- Holds the fixed end of a hanging loop of lines: a motor lead and three small hoses, up to 5.7 mm thick. The loop's other end travels with a brush head, 168 mm back and forth, at up to 80 mm/s.
- The lines are held in a split rubber grip that needs a 19 mm round hole with a vertical axis. The grip's flange, 21 in diameter, lies on top, and the loop hangs below.
- The hole's centre must be 40.5 mm from a vertical stainless wall, 1.5 thick, and level with the middle of the travel. The moving end passes 140 mm further from the wall.
- The loop weighs little. Allow for a 50 N pull by hand at the hole while the lines are fitted.
- Damp air, with traces of ammonia and isopropanol.
- 25 are needed a year.

The grip needs a level plate with a hole at a set distance from a wall, so an angle is enough. I cut it from 3 mm 316L, fold it once and weld it to the wall.

The level leg is 60.5 long and 40 wide. Its 19 mm hole lies 40.5 from the wall and has 10.5 mm of metal on the three free sides, which also gives the grip's 21 mm flange a full seat. The other leg runs 40 mm down the wall and takes the weld.

The worst load is the fitter's pull. At the bend it acts on a lever of 40.5 − 3 = 37.5 mm, so the stress is 50 × 37.5 / (40 × 3² / 6) = 31 MPa. The plate therefore needs no rib, and the space under the hole stays open for the loop to swing.

CAD program (build123d, mm):

```python
"""Loop bracket. Welded to the tub's side; origin in the grip that holds the standing end of the head's lines."""

from build123d import *

UP = (0, 0, 1)
DOWN = (0, 0, -1)
RIGHT = (1, 0, 0)
ORIGIN = (0, 0, 0)
SHEET = 1.5
PLATE = 3
HOOD_W = 532
AXIS_X, AXIS_Y = HOOD_W / 2, 292
TRAVERSE, BRUSH_PARK = 168, 118  # stroke, and the tips' distance from the axis when withdrawn
BRUSH_L = 146
FLINGER_T = 7.5
FLINGER_GAP = 2.5
BRUSH_REACH = BRUSH_L + FLINGER_T + FLINGER_GAP
HEAD_Y = BRUSH_PARK + BRUSH_REACH
COLUMN_X = 84
COLUMN_IN = 32
COLUMN_D = 25
COLUMN_WALL = 3
COLUMN_Y = HEAD_Y + COLUMN_IN
SLOT_AT = (COLUMN_X, COLUMN_Y - TRAVERSE / 2)
COLUMN_BORE = COLUMN_D - 2 * COLUMN_WALL
LOOP_SPAN = 140
LOOP_AT = (AXIS_X + COLUMN_X + LOOP_SPAN, AXIS_Y + SLOT_AT[1], 715)
LOOP_BRACKET = (40, 40, 20)  # leg, width, and reach past the grip


def at(point, way=UP):
    """A place whose z points along way; on a wall its y points up."""
    return Location(Plane(point, x_dir=RIGHT if way in (UP, DOWN) else Vector(UP).cross(Vector(way)), z_dir=way))


def both(size):
    return -size / 2, size / 2


def boss(diameter, spots, way, length, mode=Mode.ADD):
    with Locations(*[at(spot, way) for spot in spots]):
        Cylinder(diameter / 2, length, align=(Align.CENTER, Align.CENTER, Align.MIN), mode=mode)


def drill(diameter, spots, way, depth):
    boss(diameter, spots, way, depth, Mode.SUBTRACT)


def outline_of(points, plane=Plane.XY):
    """A polygon; a third number rounds that corner."""
    with BuildSketch(plane, mode=Mode.PRIVATE) as outline:
        Polygon(*[p[:2] for p in points], align=None)
        for x, y, radius in (p for p in points if len(p) == 3):
            fillet(outline.vertices().sort_by_distance((x, y, 0))[0], radius)
    return outline.sketch


def folded(plane, path, thickness, span):
    """Bent sheet between two heights over the plane. The metal lies left of the path; inside radius one thickness."""
    path = [Vector(*p) for p in path]
    lefts = [Vector(UP).cross(b - a).normalized() for a, b in zip(path, path[1:])]
    near, far = [], []
    for point, before, after in zip(path, [lefts[0], *lefts], [*lefts, lefts[-1]]):
        other, turn = point + (before + after) * (thickness / (1 + before.dot(after))), before.cross(after).Z
        radii = [(), ()] if abs(turn) < 1e-6 else [(2 * thickness,), (thickness,)][:: 1 if turn > 0 else -1]
        near.append((point.X, point.Y, *radii[0]))
        far.append((other.X, other.Y, *radii[1]))
    extrude(outline_of(near + far[::-1], plane.offset(min(span))), abs(span[1] - span[0]), dir=plane.z_dir)


(leg, width, reach), wall = LOOP_BRACKET, HOOD_W - SHEET - LOOP_AT[0]
with BuildPart() as bracket:
    folded(Plane.XZ, [(wall, -leg), (wall, 0), (-reach, 0)], PLATE, both(width))
    drill(COLUMN_BORE, [ORIGIN], DOWN, PLATE)

result = bracket.part
```
